The operator of a wafer polisher must see the pad through a curved door that slides 72° by hand around the guard's axis and locks shut. Its edges run in grooves from 476 to 482 mm radius, with 379.4 mm between the lower groove's floor and the upper one's roof, of which 3.4 mm must stay free for tolerances and warmth; an outer rim hides everything above 366.1 mm. With the door shut, and angles counted to the right from the front centre, a 4 mm stop pin stands at 0° with a rubber buffer 12 mm long and 6 mm high beside it, a switch needs a 6 x 3 mm magnet at 4°, a 5 mm lock bolt enters at 23°, both 371.5 mm above the groove's floor, and a fixed pane of 472 mm outer radius begins at 90°. It also takes a knob with a 7.9 mm shank, meets alkaline splashes, and is needed 40 times a year.

A see-through door with one constant curve suits acrylic sheet: it is laser cut flat and draped hot over a drum, which needs no mould. New cast sheet shrinks by up to 2% when it is first heated, or 7.5 mm in this height, which would leave the pane's edge below the lock bolt; so the sheet is heated and shrunk before it is cut. Tinted 5 mm sheet leaves 0.5 mm of play on each side in the grooves.

The pane is 376 mm high, which keeps the 3.4 mm free. It runs from the stop pin's side to 93°, so it laps the fixed pane by 3°, or 25 mm, and leaves no way in for a hand.

The lock's notch in the upper edge is 7 mm wide, 1 mm more than the bolt on each side. It is 11.5 mm deep, which leaves 4.5 mm free under the bolt, since the 3.4 mm for tolerances and warmth can bring the bolt that much lower. A notch 9.5 mm deep would end 0.4 mm above the rim's lower edge and stay hidden, but with only 2.5 mm under the bolt it could sit 0.9 mm too high for the bolt to enter, and the door couldn't lock. So the notch shows 1.6 mm below the rim. The lower front corner is cut back 12 x 6.5 mm to fit over the buffer, which then takes the blow before the pin.

The magnet sits in a pocket 3 mm deep from inside, with 2 mm of acrylic left in front of it. An 8 mm hole, 110 mm up and 75° round from the front, takes the knob.

CAD program (build123d, mm):

```python
"""Right pane, shut. The guard's axis is z, and the pane stands on the lower groove's floor at z = 0.
The front centre lies at -90 degrees, on -y, and angles grow to the right. The sizes named _Z are heights over the machine's floor."""

import math
from build123d import *

TRACK_Z = 926
TRACK_T = 12
TRACK_GROOVE = 6
PANE_T = 5
SLIDING_PANE_R = 476.5
PANE_H = 376
PANE_Z = TRACK_Z + TRACK_T - TRACK_GROOVE
PANE_LAP, GUARD_TRAVEL = 3, 72  # degrees
STOP_PIN_R = SLIDING_PANE_R + PANE_T / 2
STOP_PIN_HALF = math.degrees(math.asin(2 / STOP_PIN_R))
BUFFER_L = 12
BUFFER_ARC = math.degrees(BUFFER_L / STOP_PIN_R)
BUFFER_ANGLES = (STOP_PIN_HALF - 90 + BUFFER_ARC / 2, PANE_LAP + GUARD_TRAVEL + BUFFER_ARC / 2)  # of the right pane: shut, open
BUFFER_NOTCH_H = TRACK_GROOVE + 0.5  # in a pane's leading corner
PULL_ANGLES, PULL_Z = (-15, -165), 1042
GUARD_SWITCH_ANGLES = (-86, -94)
GUARD_SWITCH_Z = 1303.5
LOCK_ANGLES = (-67, -113)
BOLT_NOTCH = (7, 11.5)  # width and depth in a pane's upper edge; it ends 1.6 below the rim, so that the lowest bolt still enters
LOW = (Align.CENTER, Align.CENTER, Align.MIN)


def outline(points, rounded=(), radius=0):
    """A closed outline as a flat face; the corners whose numbers are listed get the radius."""
    with BuildSketch() as sketch:
        with BuildLine():
            Polyline(*points, close=True)
        make_face()
        if rounded:
            fillet([sketch.vertices().sort_by_distance((*points[k], 0))[0] for k in rounded], radius)
    return sketch.sketch


def ring(inner, outer, start, end, angles=(0, 360), mode=Mode.ADD):
    """A ring between two radii, or the part of it between two angles."""
    section = outline([(inner, start), (outer, start), (outer, end), (inner, end)])
    revolve(Rot(0, 0, angles[0]) * (Plane.XZ * section), Axis.Z, angles[1] - angles[0], mode=mode)


def bolt_notch():
    width, depth = BOLT_NOTCH
    with BuildSketch() as notch:
        SlotOverall(2 * depth, width, rotation=90)
    return notch.sketch


with BuildPart() as pane:
    ring(SLIDING_PANE_R, SLIDING_PANE_R + PANE_T, 0, PANE_H, (STOP_PIN_HALF - 90, PANE_LAP))
    ring(SLIDING_PANE_R - 1, SLIDING_PANE_R + PANE_T + 1, 0, BUFFER_NOTCH_H, (-90, BUFFER_ANGLES[0] + BUFFER_ARC / 2), Mode.SUBTRACT)
    extrude(Rot(0, 0, LOCK_ANGLES[0]) * Pos(STOP_PIN_R, 0, PANE_H) * (Plane.YZ * bolt_notch()), amount=PANE_T, both=True, mode=Mode.SUBTRACT)
    with Locations(Rot(0, 0, GUARD_SWITCH_ANGLES[0]) * Pos(SLIDING_PANE_R + 3, 0, GUARD_SWITCH_Z - PANE_Z) * Rot(0, -90, 0)):
        Cylinder(3.05, 4, align=LOW, mode=Mode.SUBTRACT)  # for the switch's magnet
    with Locations(Rot(0, 0, PULL_ANGLES[0]) * Pos(SLIDING_PANE_R, 0, PULL_Z - PANE_Z) * Rot(0, 90, 0)):
        Cylinder(4, 3 * PANE_T, mode=Mode.SUBTRACT)

result = pane.part
```
